Crews tighten a frame lock by hand with this grip, often in the dark, and must not confuse it with a plain two-winged handle 38.5 mm long just above it. It turns a steel M8 bush, 10.5 mm high. From the bush's lower face, a flange 17.5 mm in diameter rises 3 mm; above it is a knurled 14 mm body with a groove 2 wide and 0.7 deep, its upper edge 3 mm below the bush's top. The lower face rubs on a fixed plastic rim 18.2 mm across, which the grip itself must not touch. A jam nut, 15 mm over its corners, comes down on the bush's top face, so nothing may stand higher there. Expect 2.5 N m, sometimes all from one thumb pushing with 120 N. There is a 50 mm circle to turn in. We make 30,000 a year, for use in damp tents.

One thumb at 120 N needs about 21 mm of lever for 2.5 N m, so the wings span 43.5 mm and sweep a 44 mm circle. That thumb has to push at the very tip. The wings are 11.5 wide and blend into a 22 mm hub.

The knob is ABS, moulded round the bush: the knurl takes the torque and the groove stops it pulling out. The wings are 8.2 high and a 2.2 boss wraps the flange. That leaves the bush flush on top and 0.1 proud below, so only steel rubs on the rim.

Solid wings would sink as they cool, so each is cored from below with 2.5 mm side walls and roof. The pocket corners have R1.5, because the thumb's push concentrates there; I estimate 30 MPa against 42 for ABS, to be tested.

Five ribs across one wing and two short ones on the hub, all 0.6 high, mark the knob by feel. They stay outside the jam nut's circle.

The part in CadQuery (millimetres):

```python
"""Wing knob, moulded round the bush, which is called the insert here.

z = 0 is the underside of the wings; the bush's lower face is at z = -2.3.
"""

import math
import cadquery as cq

DRAFT = 1
GRIP_DRAFT = 1.5
CORE_R = 0.7
FLOOR_R = 0.5
KNOB_SPAN, KNOB_H, KNOB_CORNER_R, KNOB_EDGE_R = 43.5, 8.2, 2.5, 1.5
KNOB_W, KNOB_HUB, KNOB_BLEND = 11.5, 22, 22  # width of the wings, diameter of the hub, radius of the blends between them
BOSS_D, BOSS_H, BOSS_R = 19.5, 2.2, 0.4
KNOB_WALL, KNOB_END = 2.5, 3  # over and beside the wings' pockets, and beyond them
KNOB_CORE_R = 1.5  # the pockets' corners, which bear the thumb's push
RIB_X, RIB_PITCH, RIBS, RIB_W, RIB_H, RIB_DRAFT = 8.4, 2.6, 5, 1.3, 0.6, 20
RIB_L, HUB_RIB_L, HUB_RIB_Y = 7, 2.2, 6.2  # plan of the ribs
TOP_LAND = 3
GROOVE_W = 2
GROOVE_DEPTH = 0.7
KNOB_INSERT_D, FLANGE_D, FLANGE_H, INSERT_R = 14, 17.5, 3, 0.4
FLANGE_PROUD = 0.1  # keeps the boss off the fixed rim below
KNOB_INSERT_L = KNOB_H + BOSS_H + FLANGE_PROUD
KNOB_INSERT_Z = -BOSS_H - FLANGE_PROUD


def insert_blank(diameter, length):
    """An insert's grooved body on z = 0, without its hole."""
    groove = (
        cq.Workplane("XY", origin=(0, 0, length - TOP_LAND))
        .circle(diameter / 2)
        .circle(diameter / 2 - GROOVE_DEPTH)
        .extrude(-GROOVE_W)
    )
    return cq.Workplane("XY").circle(diameter / 2).extrude(length).cut(groove)


def knob_blank():
    flange = cq.Workplane("XY").circle(FLANGE_D / 2).extrude(FLANGE_H)
    return (
        insert_blank(KNOB_INSERT_D, KNOB_INSERT_L)
        .union(flange)
        .edges(cq.selectors.BoxSelector((-1, -1, FLANGE_H - 0.01), (1, 1, FLANGE_H + 0.01)))
        .fillet(INSERT_R)
    )


def wing_plan(span, width, corner, hub, blend):
    """Two wings blended into a round hub."""
    return (
        cq.Sketch()
        .rect(span, width)
        .vertices()
        .fillet(corner)
        .reset()
        .circle(hub / 2)
        .clean()
        .reset()
        .vertices(cq.selectors.BoxSelector((-hub / 2, -hub / 2, -1), (hub / 2, hub / 2, 1)))
        .fillet(blend)
        .reset()
    )


plan = wing_plan(KNOB_SPAN, KNOB_W, KNOB_CORNER_R, KNOB_HUB, KNOB_BLEND)
knob = (
    cq.Workplane("XY")
    .placeSketch(plan)
    .extrude(KNOB_H, taper=GRIP_DRAFT)
    .faces(">Z")
    .edges()
    .fillet(KNOB_EDGE_R)
)

boss = (
    cq.Workplane("XY")
    .circle(BOSS_D / 2)
    .extrude(-BOSS_H, taper=DRAFT)
    .faces("<Z")
    .edges()
    .fillet(BOSS_R)
)

# a pocket in each wing, its long sides concentric with the blends
blend_y = KNOB_W / 2 + KNOB_BLEND
blend_x = math.sqrt((KNOB_HUB / 2 + KNOB_BLEND) ** 2 - blend_y**2)
pocket_end = KNOB_SPAN / 2 - KNOB_END
core = (
    cq.Sketch()
    .push([(-pocket_end / 2, 0)])
    .rect(pocket_end, KNOB_HUB - 2 * KNOB_WALL)
    .reset()
    .push([(-blend_x, -blend_y), (-blend_x, blend_y)])
    .circle(KNOB_BLEND + KNOB_WALL, mode="s")
    .reset()
    .circle(BOSS_D / 2 + CORE_R / 2, mode="s")
    .reset()
    .vertices()
    .fillet(KNOB_CORE_R)
    .reset()
)
pocket = (
    cq.Workplane("XY")
    .placeSketch(core)
    .extrude(KNOB_H - KNOB_WALL, taper=DRAFT)
    .faces(">Z")
    .edges()
    .fillet(FLOOR_R)
)

ribs = (
    cq.Workplane("XY", origin=(0, 0, KNOB_H))
    .pushPoints([(RIB_X + k * RIB_PITCH, 0) for k in range(RIBS)])
    .slot2D(RIB_L, RIB_W, 90)
    .extrude(RIB_H, taper=RIB_DRAFT)
)
hub_ribs = (
    cq.Workplane("XY", origin=(0, 0, KNOB_H))
    .pushPoints([(RIB_X - RIB_PITCH, side * HUB_RIB_Y) for side in (-1, 1)])
    .slot2D(HUB_RIB_L, RIB_W, 90)
    .extrude(RIB_H, taper=RIB_DRAFT)
)

result = (
    knob.union(boss)
    .cut(pocket)
    .cut(pocket.mirror("YZ"))
    .union(ribs)
    .union(hub_ribs)
    .cut(knob_blank().translate((0, 0, KNOB_INSERT_Z)))
)
```
